This wheel body carries one side of a push mower and drives its reel through a 20-tooth pinion of module 2, 64 mm off the axle, at 4.2 to 1. Along the 12 mm axle, from the inner thrust washer's face, the outer washer stops at 39.2 mm, the pinion's teeth span 8 to 20.5 mm and its shaft ends at 24.7 mm; a 190 mm rubber tyre with a 175.6 mm bore sits from 9.5 to 47.5 mm and has fifteen pockets, 8 mm wide, 2.4 mm along the axle and 3.2 mm deep, round its middle at 27.5 mm. A cap of 85.8 mm radius rests at 37.8 mm and hooks two fingers, 24 mm wide and 30 mm off the axis, behind a wall at 26 mm. Expect 150 N of weight, 170 N at the teeth, grease, grit and wet grass, and 100,000 wheels a year.

The ratio asks for an 84-tooth internal gear. Moulding it with rim, web and hub in one piece avoids a second part and its fixing. Polypropylene is light, runs in grease and does not swell in the wet.

The 2.5 mm web stands 1.5 mm beyond the shaft's end, with the gear on one side and the cap on the other, so the mould opens straight. The 38.3 mm hub, bored 12.3 mm, runs between the washers. Six ribs, 9 mm high, brace it outside and seat the cap. Six gussets brace it inside and slope away below the pinion.

About 11 mm of tooth width meshes: 170/(11 x 2 x 0.5) = 15 MPa, taking a form factor of 0.5. Wear is to be tested.

Fifteen keys, 2 mm high, enter the tyre's pockets and take its torque. Two windows in the web admit the cap's fingers.

CAD program (CadQuery, mm):

```python
"""Wheel. z runs outward along the axle; z = 0 lies 5.5 mm outward of the inner thrust washer's face."""

import math
import cadquery as cq

SIDES = (-1, 1)


def polar(r, angle):
    return r * math.cos(math.radians(angle)), r * math.sin(math.radians(angle))


def tan(angle):
    return math.tan(math.radians(angle))


TYRE_BORE = 89
WALL, RIM_FROM, RIM_TO, WEB_Z = 2.5, 4, 41.5, 22
KEYS = 15
KEY_W = 8
KEY_H = 2
KEY_T = 2.4
HUB_D, HUB_FROM, HUB_TO, WHEEL_BORE, RIBS, RIB_H, RIB_T = 18, -5.3, 33, 12.3, 6, 9, 1.8
GUSSET_R, GUSSET_H = 48, 17  # gussets brace the hub on the gear's side and slope away under the pinion
FINGER_R = 30
FINGER_W = 24
MODULE = 2
RING_TEETH = 84
BACKLASH = 0.15


def turned(profile):
    """A solid of revolution about z from (r, z) corners, rounded where a radius follows."""
    corners = [p[:2] for p in profile]
    section = cq.Sketch().polygon(corners + corners[:1])
    for r, z, radius in (p for p in profile if p[2:]):
        section = section.vertices(cq.selectors.NearestToPointSelector((r, z, 0))).fillet(radius).reset()
    return cq.Workplane("XZ").placeSketch(section).revolve(360, (0, 0, 0), (0, 1, 0))


def gear(teeth, root, tip, thicker, z):
    """Involute outline at height z, 20 degrees, with a tooth on the x axis."""
    pitch = MODULE * teeth / 2
    base = pitch * math.cos(math.radians(20))
    roll = lambda r: math.tan(a := math.acos(min(base / r, 1))) - a
    half = lambda r: math.degrees((math.pi * MODULE / 2 + thicker) / (2 * pitch) + roll(pitch) - roll(r))
    middle = (root + tip) / 2
    outline = cq.Workplane("XY", origin=(0, 0, z)).moveTo(*polar(root, -half(root)))
    for k in range(teeth):
        at = k * 360 / teeth
        if k:
            outline = outline.lineTo(*polar(root, at - half(root)))
        outline = (
            outline.threePointArc(polar(middle, at - half(middle)), polar(tip, at - half(tip)))
            .lineTo(*polar(tip, at + half(tip)))
            .threePointArc(polar(middle, at + half(middle)), polar(root, at + half(root)))
        )
    return outline.close().val()


RIM_BORE = TYRE_BORE - WALL


def rim_keys():
    """Keys round the rim's middle."""
    return (
        cq.Workplane("XY", origin=(0, 0, WEB_Z))
        .polarArray(TYRE_BORE - 0.5, 0, 360, KEYS)
        .rect(2 * KEY_H + 1, KEY_W)
        .extrude(KEY_T / 2, taper=3)
        .mirror("XY", (0, 0, WEB_Z), union=True)
    )


def hub_gussets():
    web, hub = WEB_Z - WALL / 2, HUB_D / 2 - 1
    return (
        cq.Workplane("XY", origin=(0, 0, web))
        .polarArray((hub + GUSSET_R) / 2, 0, 360, RIBS)
        .rect(GUSSET_R - hub, RIB_T)
        .extrude(-GUSSET_H, taper=1)
        .intersect(cq.Solid.makeCone(hub, GUSSET_R, GUSSET_H, cq.Vector(0, 0, web - GUSSET_H)))
    )


w, pitch = WALL / 2, MODULE * RING_TEETH / 2
flare = (WEB_Z - w - RIM_FROM) * tan(0.6)
gaps = [gear(RING_TEETH, pitch - 0.9 * MODULE + e, pitch + 1.2 * MODULE + e, BACKLASH + 2.2 * e, z)
        for z, e in ((RIM_FROM, flare), (WEB_Z - w, 0))]
rim = turned([(HUB_D / 2 + 2, WEB_Z - w), (pitch - 5, WEB_Z - w), (pitch - 5, RIM_FROM), (TYRE_BORE - 0.2, RIM_FROM),
              (TYRE_BORE, WEB_Z), (TYRE_BORE - 0.2, RIM_TO), (RIM_BORE + 0.1, RIM_TO), (RIM_BORE - 0.15, WEB_Z + w, 1), (HUB_D / 2 + 2, WEB_Z + w)])
hub = turned([(WHEEL_BORE / 2, HUB_TO), (WHEEL_BORE / 2, HUB_FROM), (HUB_D / 2 - 0.3, HUB_FROM), (HUB_D / 2, WEB_Z - w, 1),
              (HUB_D, WEB_Z - w), (HUB_D, WEB_Z + w), (HUB_D / 2, WEB_Z + w, 1), (HUB_D / 2 - 0.15, HUB_TO)])
ribs = (
    cq.Workplane("XY", origin=(0, 0, WEB_Z + w - 0.5))
    .polarArray((HUB_D / 2 + RIM_BORE) / 2, 0, 360, RIBS)
    .rect(RIM_BORE - HUB_D / 2 + 2, RIB_T)
    .extrude(RIB_H + 0.5, taper=1)
)
windows = (  # windows for the cap's fingers
    cq.Workplane("XY", origin=(0, 0, WEB_Z))
    .pushPoints([(0, s * (FINGER_R - 1.5)) for s in SIDES])
    .box(FINGER_W + 0.6, 3, WALL)
)

result = (
    rim.cut(cq.Solid.makeLoft(gaps, True))
    .union(hub)
    .union(ribs)
    .union(hub_gussets())
    .union(rim_keys())
    .cut(windows)
)
```
